The sole of a pool cleaner's foot: it slides on the pool floor, lets water and dirt in to the suction, and holds up the soft disc round the foot. Heights are from the floor, positions from the foot's centre.

It fixes to the foot's oblong lip, which is 100 x 85 mm with 34 mm corners. The lip's lower end is at height 4. Above it, from 6.8 to 10, a groove runs round, 97.2 x 82.2 at its bottom. The lip has eight equally spaced inlets, the first straight ahead, 20 wide at the floor and 6 high, with sides leaning in at 63°.

The disc's underside is at height 10 and its opening is 100.6 x 85.6. Four 4.6 mm studs hang from it at (±67, ±28).

Suction presses the foot down with about 18 N. Flow is 60 l/min. Owners replace the sole by hand; 60,000 a year.

The sole must rub on concrete or tile, stretch over a lip and come off by hand. TPU does all three, and it moulds in one shot with no fasteners.

A rib along the inside sits in the lip's groove. Its opening is 0.5 mm smaller all round than the groove's bottom, so it stays stretched, and it sits 1.4 mm in above the lip's lower edge. At the top a flange spreads to 124 x 109 mm, 2 mm thick. It holds the disc up against the foot and stops short of the studs.

The wearing edge is about 4 mm wide at the floor. Eight gaps match the lip's inlets, 20 mm wide and 6 mm high. Together they open 8 x 102 = 813 mm², so the full flow would pass them at 1.2 m/s, close to the floor where the sand lies.

CAD program (build123d, mm):

```python
"""Foot pad."""

import functools
from build123d import *

DISC_RISE = 10
NECK_L, NECK_W, NECK_R = 92, 77, 30
LIP_OUT = 4
LIP_GROOVE, LIP_GROOVE_Z = 1.4, 6.8
PAD_OUT, PAD_FLANGE, PAD_GRIP = 10, 16, 0.5
PAD_GAPS, PAD_GAP_W, PAD_GAP_H = 8, 20, 6


def oblong(spread, z):
    """The foot's neck outline, spread outward, at height z."""
    with BuildSketch(Plane.XY.offset(z), mode=Mode.PRIVATE) as s:
        RectangleRounded(NECK_L + 2 * spread, NECK_W + 2 * spread, NECK_R + spread)
    return s.sketch.face()


def oblong_solid(rows, ruled=True):
    with BuildPart(mode=Mode.PRIVATE) as p:
        loft([oblong(*row) for row in rows], ruled=ruled)
    return p.part


def pad_gaps():
    """The ways in for water and dirt from under the disc, through the pad and the foot's lip."""
    with BuildPart(mode=Mode.PRIVATE) as p:
        with BuildSketch(Plane.YZ.offset(NECK_W / 2 - 8)):
            Trapezoid(PAD_GAP_W, PAD_GAP_H, 63, align=(Align.CENTER, Align.MIN))
        extrude(amount=35)
    return [Rot(0, 0, k * 360 / PAD_GAPS) * p.part for k in range(PAD_GAPS)]


@functools.cache
def make_foot_pad():
    """The wearing sole. Its rib is stretched into the groove of the foot's lip, and its flange holds the disc up against the foot."""
    top, rib, bore = DISC_RISE, LIP_GROOVE_Z + 0.2, LIP_OUT - LIP_GROOVE - PAD_GRIP
    with BuildPart() as p:
        add(oblong_solid([(PAD_OUT - 1.5, 0), (PAD_OUT - 0.2, 2.8), (PAD_OUT, top - 3), (PAD_FLANGE, top - 2), (PAD_FLANGE, top)]))
        add(oblong_solid([(LIP_OUT + 0.3, 0), (LIP_OUT + 0.15, rib)]), mode=Mode.SUBTRACT)
        add(oblong_solid([(bore + 0.05, rib), (bore, top - 0.4), (bore + 0.4, top)]), mode=Mode.SUBTRACT)
        add(pad_gaps(), mode=Mode.SUBTRACT)
    return p.part


result = make_foot_pad()
```
